Besides its gripper, a robot tool has two suction cups that look out sideways past the end of the tool plate. This bracket holds them.

- The tool plate is 10 mm thick and 88 mm wide. The bracket stands upright on it, across its width. Two 5.5 mm holes, 18 mm apart about the middle, let screws through from the other side of the plate.
- The cups' bellows are 42 mm across. Their holders are 32 mm across, each with one central M8 thread in its back.
- Both cups must face the same way and must not touch each other or the tool plate.
- Pull from the vacuum: 83 N a cup.
- Parts weigh up to 3 kg.
- Volume is 1,200 a year.

Two cups 50 mm apart leave 8 mm between their bellows, and with their centres 30 mm up they clear the tool plate by 9 mm. That fixes the outline at 88 x 48 mm, with the upper corners rounded to 16 mm round the holders.

A bent angle would need a foot and more room on the tool plate. A flat piece standing on its edge does without, if the edge can take threads. I therefore use 10 mm 5052 plate, laser-cut, with two M5 threads 14 mm deep in the middle of the lower edge. Both cups pulling together give 166 N at 30 mm. About the plate's lower corner the screws have 5 mm of lever, so each carries 0.5 kN, which is little for an M5.

Each cup is held by one M8 screw through a 9 mm hole. Tumbling takes the sharp edges off, and the plate stays bare.

The model, in build123d:

```python
"""Cup plate, drawn lying flat: x runs across the tool plate, y up from it and z toward the cups; the edge at y = 0 stands on the tool plate."""

from collections import namedtuple
from build123d import *

PX, PY, PZ = Vector(1, 0, 0), Vector(0, 1, 0), Vector(0, 0, 1)
Holes = namedtuple("Holes", "at out d depth kind through sink", defaults=("clear", True, None))


def facing(origin, normal):
    """The plane through origin that looks along normal."""
    across = PY if abs(normal.X) > 0.9 else PX
    return Plane(Vector(origin), across - normal * across.dot(normal), normal)


PITCH = {3: 0.5, 4: 0.7, 5: 0.8, 6: 1, 8: 1.25, 10: 1.5, 12: 1.75, 16: 2, 20: 2.5}
GRIPPER_PLATE = 10
CUP_PLATE = (88, 48, GRIPPER_PLATE)
CUPS = [(s * 25, 30) for s in (1, -1)]
CUP_SCREWS = (9, -9)
CUP_PLATE_TAPS = Holes([(x, 0, CUP_PLATE[2] / 2) for x in CUP_SCREWS], -PY, 5, 14, "tap", False)


def outline(points, plane=Plane.XY):
    """A polygon; a third number rounds that corner."""
    with BuildSketch(plane) as sketch:
        Polygon(*(p[:2] for p in points), align=None)
        for p in points:
            if len(p) > 2:
                fillet(sketch.vertices().sort_by_distance((*p[:2], 0))[0], p[2])
    return sketch.sketch


def turned(profile, at=(0, 0, 0), axis=PZ, mode=Mode.ADD):
    plane = facing(at, axis)
    revolve(outline(profile, Plane(plane.origin, plane.x_dir, -plane.y_dir)), Axis(plane.origin, axis), mode=mode)


def drill_size(holes):
    """Diameter and full depth of the drill that makes these holes."""
    if holes.kind == "tap":
        return round((holes.d - PITCH[holes.d]) * 20) / 20, holes.depth + 2 * PITCH[holes.d]
    return (holes.d - 0.2, holes.depth + 1) if holes.kind == "ream" else (holes.d, holes.depth)


def drilled(*sets):
    bits = []
    for holes in sets:
        r, (d, depth) = holes.d / 2, drill_size(holes)
        top = [(0, holes.sink[1]), (holes.sink[0] / 2, holes.sink[1]), (holes.sink[0] / 2, 0), (r, 0)] if holes.sink else [(0, 0.2), (r, 0.2)]
        end = [(r, -holes.depth - 0.5), (0, -holes.depth - 0.5)] if holes.through else [(r, -holes.depth), (d / 2, -holes.depth), (d / 2, -depth), (0, -depth - (0.3 if holes.kind == "mark" else 0.18) * d)]
        with BuildPart() as bit:
            turned(top + end)
        bits += [facing(p, holes.out).location * bit.part for p in holes.at]
    add(bits, mode=Mode.SUBTRACT, clean=False)


def cut_circles(points, diameter):
    with Locations(*[tuple(p)[:2] for p in points]):
        Circle(diameter / 2, mode=Mode.SUBTRACT)


width, height, thickness = CUP_PLATE
with BuildPart() as plate:
    with BuildSketch():
        add(outline([(-width / 2, 0), (width / 2, 0), (width / 2, height, 16), (-width / 2, height, 16)]))
        cut_circles(CUPS, 9)
    extrude(amount=thickness)
    drilled(CUP_PLATE_TAPS)

result = plate.part
```
